Inside the base of a robot arm, a cable harness rises on the turning axis into a sleeve that swings ±170°. Below the sleeve the harness must be held still, so that the twist stays in the free length above. A drive motor stands beside it.

Datum: the turning axis, x toward the motor.

- Hold a slit rubber bush, 52 mm in diameter and 10 mm long, on the axis. Its rim, 58 mm across, rests on top.
- The motor's axis is at x = 102. Its round case is 128 mm across below a 12 mm flange.
- Four M8 screws hold that flange from below, 72.5 mm from the motor's axis at 45°. The two inner ones, at (50.7, ±51.3), may be shared.
- Load: the pull and twist of the cables, by hand-force only.
- Dry, closed room. 400 a year.

The motor's two inner screws already end next to the harness, so the plate hangs on them and the base needs no threads of its own. It lies flat under the motor flange, so a laser-cut blank in 3 mm mild steel does the whole job without a bend. Zinc plating protects it.

The outline wraps three circles: 36 mm radius round the bush and 10 mm round each screw. A round bite of 64.8 mm radius clears the motor's case by 0.8 mm. Between this bite and the 52 mm bush hole, 37.2 − 26 = 11.2 mm of steel remains, ample for hand forces. The narrowest web, between a 9 mm screw hole and the bite, is 72.5 − 64.8 − 4.5 = 3.2 mm. It carries little, because the screw clamps the ear against the flange.

The part in CadQuery (millimetres):

```python
"""Harness plate. Hangs on the two inner screws of the J1 motor, and holds the harness still under the turning sleeve."""

import math
import cadquery as cq

CLEARANCE = {3: 3.4, 4: 4.5, 5: 5.5, 6: 6.6, 8: 9, 10: 11, 12: 13.5, 16: 18}
CENTRE = (0, 0)


def polar(r, angle, centre=CENTRE):
    return centre[0] + r * math.cos(math.radians(angle)), centre[1] + r * math.sin(math.radians(angle))


def bolt_circle(d, count, first=0, centre=CENTRE):
    return [polar(d / 2, first + 360 * k / count, centre) for k in range(count)]


J1_SERVO = dict(square=130, circle=145, screw=8)
PINION, J1_WHEEL = dict(module=2, teeth=23), dict(module=2, teeth=79)


def motor_screws(motor, centre=CENTRE):
    return bolt_circle(motor["circle"], 4, 45, centre)


def centres(first, second):
    return first["module"] * (first["teeth"] + second["teeth"]) / 2


J1_MOTOR = (centres(J1_WHEEL, PINION), 0)
SHEET = 3.04
J1_BUSH = (52, 10)

ears = [at for at in motor_screws(J1_SERVO, J1_MOTOR) if at[0] < J1_MOTOR[0]]
upper, lower = ears
hub_r = J1_BUSH[0] / 2 + 10
ear_r = 10
# direction from each centre to its tangent point on the upper flank
lean = math.degrees(math.atan2(upper[1], upper[0]) + math.acos((hub_r - ear_r) / math.hypot(*upper)))

plate = (
    cq.Workplane("XY")
    .moveTo(*polar(hub_r, lean))
    .threePointArc((-hub_r, 0), polar(hub_r, -lean))
    .lineTo(*polar(ear_r, -lean, lower))
    .threePointArc(polar(ear_r, -lean / 2, lower), polar(ear_r, 0, lower))
    .lineTo(*polar(ear_r, 0, upper))
    .threePointArc(polar(ear_r, lean / 2, upper), polar(ear_r, lean, upper))
    .close()
    .extrude(SHEET)
)
bush = cq.Workplane("XY").circle(J1_BUSH[0] / 2).extrude(SHEET)
motor = cq.Workplane("XY").pushPoints([J1_MOTOR]).circle(J1_SERVO["square"] / 2 - 0.2).extrude(SHEET)
screws = cq.Workplane("XY").pushPoints(ears).circle(CLEARANCE[J1_SERVO["screw"]] / 2).extrude(SHEET)

result = plate.cut(bush).cut(motor).cut(screws)
```
